This closes the back of a lathe chuck and carries it on the spindle. Datum: the spindle's seating face, distances forward, angles anticlockwise seen from the front; mm.

Spindle, DIN 55027 size 6: taper 106.375 at the face, 7°7'30" a side, nose 14 high, face 165 across. Four M12 studs, 90° apart, and a 19.05 button sit on a 133.4 circle, the button 30° anticlockwise from a stud.

Chuck body: 238 recess, floor at 20; six M10 threads at radius 107: 25, 90, 150, 210, 270, 330°. Inside: 192 cavity, 104 hub ending at 37. A scroll's back lies at 57, flat from radius 52.5 to 63, and must not move back. Pinions lie radially at 48, at 60, 180 and 300°: necks 16 across, then teeth down to 34 at radius 72 and 30 at 94.

A 65 bar passes through. Cutting torque is 200 Nm; each stud pulls with 29 kN. Keep chips out; it must come off for washing. 2,000 a year.

The taper centres on the spindle and the spigot centres the body, so any error between them is run-out. Both are ground together with the seating faces on one ductile iron casting. The 238 mm spigot is a transition fit, and two M10 jacking threads push it off for washing.

The taper is 16 mm deep, so the 14 mm nose can't bottom before the face seats. The web slopes with the pinions' teeth, about 2 mm clear of them, which leaves it thickest at the studs: about 32 mm, enough for blind M12 holes 26 mm deep that let no coolant in.

A ring reaches forward round the hub and stops 0.15 mm behind the scroll. Three notches, 20 mm wide, let the 16 mm pinion necks through. The screw heads are sunk 1 mm below the back, outside the spindle's 165 mm face. The button's pocket is 19.5 mm across and 8 mm deep.

The part in FreeCAD (millimetres):

```python
"""Rear flange. The origin is the middle of the chuck's front face, z forward: the spindle's seating face lies at z = -102."""

import FreeCAD as App
import Part
from FreeCAD import Vector
from math import cos, radians, sin, tan

HUB_PLAY, END_FLOAT = 0.02, 0.15  # of the scroll: on the ground hub, and before the flange
JAWS = 3
SLOT_ANGLES = [k * 360 / JAWS for k in range(JAWS)]
PINION_ANGLES = [a + 180 / JAWS for a in SLOT_ANGLES]
BORE_R, BORE_CHAMFER = 38, 1
HUB_END = -65
SCROLL_BORE_R = 52
CAVITY_R = 96
HUB_R = SCROLL_BORE_R - HUB_PLAY / 2
RECESS_R, RECESS_FLOOR = 119, -82  # takes the rear flange
EYE_ANGLE = SLOT_ANGLES[1]
SCROLL_BACK = -45
FLANGE_BACK, RING_R, GAP = -102, 64, 0.3
WEB_INNER, WEB_Z = -69, -74  # the web slopes with the pinions' teeth, and is thickest at the studs
SPIGOT_R = RECESS_R  # transition fit, ground size on size
NOTCH_W, NOTCH_FLOOR = 20, -64  # clears a pinion's neck
TAPER_R, TAPER_ANGLE, TAPER_DEPTH = 106.375 / 2, 7.125, 16
BUTTON_D, BUTTON_DEPTH, BUTTON_ANGLE = 19.5, 8, EYE_ANGLE + 180  # for the spindle's 19.05 button; it balances the hole for a lifting eye, opposite in the chuck's body
STUD_CIRCLE_R, STUDS, STUD_ANGLE = 133.4 / 2, 4, BUTTON_ANGLE - 30
SCREW_M = 10
SCREWS = 6
SCREW_CIRCLE_R = 107
SCREW_ANGLE = 30
SCREW_HOLE_D = 11
SCREW_SEAT_D = 18
SCREW_SEAT_DEPTH = 11
SCREW_OFFSET, JACKS = 5, 2  # degrees off for one screw, so that the flange fits one way only; jacking threads
STUD_M = 12
STUD_TAP_DEPTH = 26


def polar(r, angle):
    return Vector(r * cos(radians(angle)), r * sin(radians(angle)), 0)


def turned(outline):
    """The solid of an (r, z) outline about z."""
    points = [Vector(r, 0, z) for r, z in outline]
    face = Part.Face(Part.makePolygon(points + points[:1]))
    return face.revolve(Vector(0, 0, 0), Vector(0, 0, 1), 360)


def ring_of(r, count, start):
    return [polar(r, start + k * 360 / count) for k in range(count)]


def bores(places, diameter, depth):
    """Cylinders up from the flange's back."""
    return [Part.makeCylinder(diameter / 2, depth, place + Vector(0, 0, FLANGE_BACK)) for place in places]


SCREW_PLACES = [polar(SCREW_CIRCLE_R, SCREW_ANGLE - SCREW_OFFSET), *ring_of(SCREW_CIRCLE_R, SCREWS, SCREW_ANGLE)[1:]]
JACK_PLACES = ring_of(SCREW_CIRCLE_R, JACKS, 0)
STUD_PLACES = ring_of(STUD_CIRCLE_R, STUDS, STUD_ANGLE)
RING_FACE = SCROLL_BACK - END_FLOAT
TAPER_FLOOR = FLANGE_BACK + TAPER_DEPTH
TAPER_SLOPE = tan(radians(TAPER_ANGLE))
TAPER_END_R = TAPER_R - TAPER_DEPTH * TAPER_SLOPE
TAPER_MOUTH_R = TAPER_R - BORE_CHAMFER * TAPER_SLOPE  # where the lead-in ends

flange = turned([
    (BORE_R + BORE_CHAMFER, HUB_END - GAP), (HUB_R + GAP, HUB_END - GAP), (HUB_R + GAP, RING_FACE),
    (RING_R, RING_FACE), (RING_R, WEB_INNER), (CAVITY_R - GAP, WEB_Z), (CAVITY_R - GAP, RECESS_FLOOR),
    (SPIGOT_R - BORE_CHAMFER, RECESS_FLOOR), (SPIGOT_R, RECESS_FLOOR - BORE_CHAMFER),
    (SPIGOT_R, FLANGE_BACK + BORE_CHAMFER), (SPIGOT_R - BORE_CHAMFER, FLANGE_BACK),
    (TAPER_MOUTH_R + BORE_CHAMFER, FLANGE_BACK), (TAPER_MOUTH_R, FLANGE_BACK + BORE_CHAMFER), (TAPER_END_R, TAPER_FLOOR),
    (BORE_R, TAPER_FLOOR), (BORE_R, HUB_END - GAP - BORE_CHAMFER)])

# The ring backs the scroll between the pinions
notch = Part.makeBox(HUB_R, NOTCH_W, -NOTCH_FLOOR, Vector(HUB_R / 2, -NOTCH_W / 2, NOTCH_FLOOR))
flange = flange.cut([notch.rotated(Vector(0, 0, 0), Vector(0, 0, 1), angle) for angle in PINION_ANGLES])

flange = flange.cut(bores(SCREW_PLACES, SCREW_SEAT_D, SCREW_SEAT_DEPTH))
flange = flange.cut(
    bores(SCREW_PLACES, SCREW_HOLE_D, RECESS_FLOOR - FLANGE_BACK)
    + bores(JACK_PLACES, SCREW_M, RECESS_FLOOR - FLANGE_BACK)
    + bores(STUD_PLACES, STUD_M, STUD_TAP_DEPTH)
    + bores([polar(STUD_CIRCLE_R, BUTTON_ANGLE)], BUTTON_D, BUTTON_DEPTH))

result = flange
Part.show(result)
```
